Design the shaft of a 400 W servo motor. Positions run rearward from the mounting face.

- Output: plain 14 h6, from -30.
- Rubber lip seal for 15 mm, from -2.5 to 2.5.
- Front bearing, bore 15 mm, 4.5 to 15.5. It locates the shaft both ways and is fitted from the output end; a DIN 471 circlip 15 x 1 goes ahead of it.
- Rotor core, bore 16 H7, 22 to 74, pressed on from the rear.
- Rear bearing, bore 12 mm, front face at 81, 8 mm wide.
- Encoder hub: bore 8 H6, 8 mm deep. It is clamped by an M3 screw, through a shim, against a shoulder at 91, true to ±0.05 mm from the front bearing's rear face.
- Loads: torque 3.8 N m; 245 N sideways at -15; 98 N along the axis either way; up to 5,000 rpm.
- 50,000 a year.

The seats set most diameters, so the work lies in the steps between them. The shaft is C45, turned from bar, hardened where the lip runs, and ground.

From the front, each seat lets the next part pass. The seal's track is 14.97 mm, so the 15 mm bearing slides over it without scraping and grips only at its 15.01 mm journal. A 19 mm collar from 15.5 to 22 is the shoulder for both bearing and core. From the rear, the shaft drops to 15 mm behind the 16.04 mm core seat and gives the 12 mm bearing its shoulder at 81.

The encoder end is 7.992 mm and ends at 99. It slides into the hub without force, so the shoulder alone sets the hub's height.

Reliefs 0.2 mm deep let the grinding wheel run out. The one under the front bearing's rear edge sees most bending: 82 N at the rear bearing × 70.5 mm on 14.6 mm diameter gives 19 MPa, low for C45.

Both ends have a 60° centre for grinding. The front one is 3 mm across. Behind, the tapped hole's mouth is countersunk to 4 mm, because on a plain 0.3 mm chamfer at 45° a centre finds no true seat. The countersink is 0.9 mm deep and leaves 7.6 mm of thread for the hub's screw.

CAD program (build123d, mm):

```python
"""Shaft."""

import functools
import math
from build123d import *

PILOT_H = 3
OUTPUT_D, OUTPUT_L = 14, 30
M3 = 3
M3_CORE = 2.5
CAST_FILLET = 1
BREAK = 0.3
FRONT_BEARING, FRONT_BEARING_AT = (15, 35, 11), 4.5
REAR_BEARING, REAR_BEARING_AT = (12, 28, 8), 81
SEAL = (15, 26, 5)
COLLAR_AT = FRONT_BEARING_AT + FRONT_BEARING[2]
SHAFT_CLIP_GROOVE = 14.3
SHAFT_CLIP_SLOT = 1.1
SHEETS = 90
SHEET_T = 0.5
STACK_AT = 25.5
STACK_L = SHEETS * SHEET_T
CORE_BORE = 16
CORE_PRESS = 0.04
BALANCE_L = 3.5
SHAFT_COLLAR_D, SHAFT_BACK_D, SHAFT_END_D, JOURNAL_FIT, SLIP_FIT = 19, 15, 8, 0.01, 0.03
SHAFT_STEP_AT, HUB_SHOULDER_AT, SHAFT_END_AT, SHAFT_TAP, SHAFT_DRILL, CENTRE_D = 90, 91, 99, 8.5, 11, 3
REAR_CENTRE_D = 4  # the tapped hole's mouth, countersunk at 60 degrees as the rear centre for grinding
RELIEF_W, RELIEF_DEPTH, SEAL_RAMP = 1, 0.2, 1.4
HUB_PLAY = 0.008  # its socket, 8 H6, slides on the shaft's end, 8 g5


def tan(degrees):
    return math.tan(math.radians(degrees))


def half_section(points, rounded=(), radius=CAST_FILLET):
    """The half section (r, z) of a round shape; the corners numbered in rounded get the radius."""
    with BuildSketch(Plane.XZ) as section:
        Polygon(*points, align=None)
        if rounded:
            fillet([section.vertices().sort_by_distance((*points[k], 0))[0] for k in rounded], radius)
    return section.sketch


def annulus(outside, bore, thickness):
    with BuildPart() as ring:
        with BuildSketch():
            Circle(outside / 2)
            Circle(bore / 2, mode=Mode.SUBTRACT)
        extrude(amount=thickness)
    return ring.part


CORE_AT = STACK_AT - BALANCE_L
CORE_END = STACK_AT + STACK_L + BALANCE_L
OUTPUT_R, FRONT_JOURNAL_R, CORE_SEAT_R = OUTPUT_D / 2, (FRONT_BEARING[0] + JOURNAL_FIT) / 2, (CORE_BORE + CORE_PRESS) / 2
REAR_JOURNAL_R, HUB_SEAT_R = (REAR_BEARING[0] + JOURNAL_FIT) / 2, (SHAFT_END_D - HUB_PLAY) / 2
SEAL_TRACK_R, SHAFT_CLIP_AT = (SEAL[0] - SLIP_FIT) / 2, FRONT_BEARING_AT - SHAFT_CLIP_SLOT  # the bearing passes over the track without touching
SHAFT_FRONT_PROFILE = [(OUTPUT_R - 0.5, -OUTPUT_L), (OUTPUT_R, 0.5 - OUTPUT_L), (OUTPUT_R, -PILOT_H - SEAL_RAMP), (SEAL_TRACK_R, -PILOT_H), (SEAL_TRACK_R, SHAFT_CLIP_AT),
                       (FRONT_JOURNAL_R, FRONT_BEARING_AT), (FRONT_JOURNAL_R, COLLAR_AT), (SHAFT_COLLAR_D / 2 - BREAK, COLLAR_AT), (SHAFT_COLLAR_D / 2, COLLAR_AT + BREAK)]
SHAFT_REAR_PROFILE = [(HUB_SEAT_R - 0.5, SHAFT_END_AT), (HUB_SEAT_R, SHAFT_END_AT - 0.5), (HUB_SEAT_R, HUB_SHOULDER_AT), (REAR_JOURNAL_R - 0.5, HUB_SHOULDER_AT),
                      (REAR_JOURNAL_R, SHAFT_STEP_AT), (REAR_JOURNAL_R, REAR_BEARING_AT), (SHAFT_BACK_D / 2 - BREAK, REAR_BEARING_AT), (SHAFT_BACK_D / 2, REAR_BEARING_AT - BREAK),
                      (SHAFT_BACK_D / 2, CORE_END + SEAL_RAMP), (CORE_SEAT_R, CORE_END), (CORE_SEAT_R, CORE_AT), (SHAFT_COLLAR_D / 2 - BREAK, CORE_AT), (SHAFT_COLLAR_D / 2, CORE_AT - BREAK)]
SHAFT_RELIEFS = [(FRONT_JOURNAL_R, COLLAR_AT - RELIEF_W), (CORE_SEAT_R, CORE_AT), (REAR_JOURNAL_R, REAR_BEARING_AT), (HUB_SEAT_R, HUB_SHOULDER_AT)]  # run-outs for the grinding wheel


@functools.cache
def make_shaft():
    end = SHAFT_END_AT
    tapped = [(REAR_CENTRE_D / 2, end), (M3 / 2, end - (REAR_CENTRE_D - M3) / 2 / tan(30)), (M3 / 2, end - SHAFT_TAP), (M3_CORE / 2, end - SHAFT_TAP), (M3_CORE / 2, end - SHAFT_DRILL), (0, end - SHAFT_DRILL - M3_CORE / 2 / tan(59))]
    centre = [(0, CENTRE_D / 2 / tan(30) - OUTPUT_L), (CENTRE_D / 2, -OUTPUT_L)]
    with BuildPart() as shaft:
        revolve(half_section([*centre, *SHAFT_FRONT_PROFILE, *SHAFT_REAR_PROFILE[::-1], *tapped]), Axis.Z)
        for r, z in SHAFT_RELIEFS:
            revolve(half_section([(r - RELIEF_DEPTH, z), (r + 0.1, z), (r + 0.1, z + RELIEF_W), (r - RELIEF_DEPTH, z + RELIEF_W)]), Axis.Z, mode=Mode.SUBTRACT)
        with Locations((0, 0, SHAFT_CLIP_AT)):
            add(annulus(SHAFT_COLLAR_D, SHAFT_CLIP_GROOVE, SHAFT_CLIP_SLOT), mode=Mode.SUBTRACT)
    return shaft.part


result = make_shaft()
```
